An electric actuator raises and lowers a mower's deck. Each of its two eyes is held between a pair of these parts; one design must serve at both ends.

- The eye is 16 mm wide and takes a pin of 11.94 mm.
- One pair stands on a link, a steel tube 30 mm wide with corners of 3 mm radius. Here the actuator pushes parallel to the tube.
- The other pair stands on the face of a 40 mm steel post. Here it pushes straight at the post.
- The actuator's case reaches 27 mm from the line between its eyes, and passes over the link when the deck is low.
- Force: 3 kN, shared by the pair.
- The pin turns a little with every lift, so its hole needs a close fit.
- Used outdoors; 400 a year.

The pin sits 38 mm above the base, so the actuator's case clears the link by 11 mm when the two lie parallel. That height makes the link end the harder case: 1.5 kN x 38 mm = 57 N m at the foot. A foot 40 mm long in 6 mm plate has 1.6 cm³, which gives 36 MPa. S235 is ample and welds readily to both tubes.

Two 6 mm plates with 17 mm between them measure 29 mm over all and stay within the 30 mm link, but only its middle 24 mm is flat. The outer 2.5 mm of each foot stands over a rounded corner, where the gap grows to 1.3 mm; the weld along the outer face must fill it.

The outline tapers from the foot to a rounded head and leaves about 10 mm of steel round the hole. It is laser cut. The 12 mm hole is then drilled and reamed, since a laser-cut edge is too rough for a turning pin, and a 0.5 mm countersink on both faces leads the pin in.

The model, in CadQuery:

```python
"""Actuator lug."""

import cadquery as cq

ARM = 6
PIN_HOLE = 12
LEAD_IN = 0.5
EYE_R = 16
LUG_HIGH = 38


def lug(high, base):
    """Plate of a pin's lug that stands on y = -high."""
    flank = (base / 2 - EYE_R) * 0.25
    return (
        cq.Workplane("XY")
        .polyline([(-base / 2, -high), (base / 2, -high), (EYE_R - flank, EYE_R), (flank - EYE_R, EYE_R)])
        .close()
        .extrude(ARM / 2, both=True)
        .edges("|Z").edges(">Y")
        .fillet(EYE_R - 3)
    )


def pin_hole():
    """The reamed hole through the lug's plate, with a lead-in at both faces."""
    r, half = PIN_HOLE / 2, ARM / 2
    return (
        cq.Workplane("XZ")
        .polyline([(0, -half), (r + LEAD_IN, -half), (r, LEAD_IN - half), (r, half - LEAD_IN), (r + LEAD_IN, half), (0, half)])
        .close()
        .revolve(360, (0, 0), (0, 1))
    )


def make_actuator_lug():
    return lug(LUG_HIGH, 40).cut(pin_hole())


result = make_actuator_lug()
```
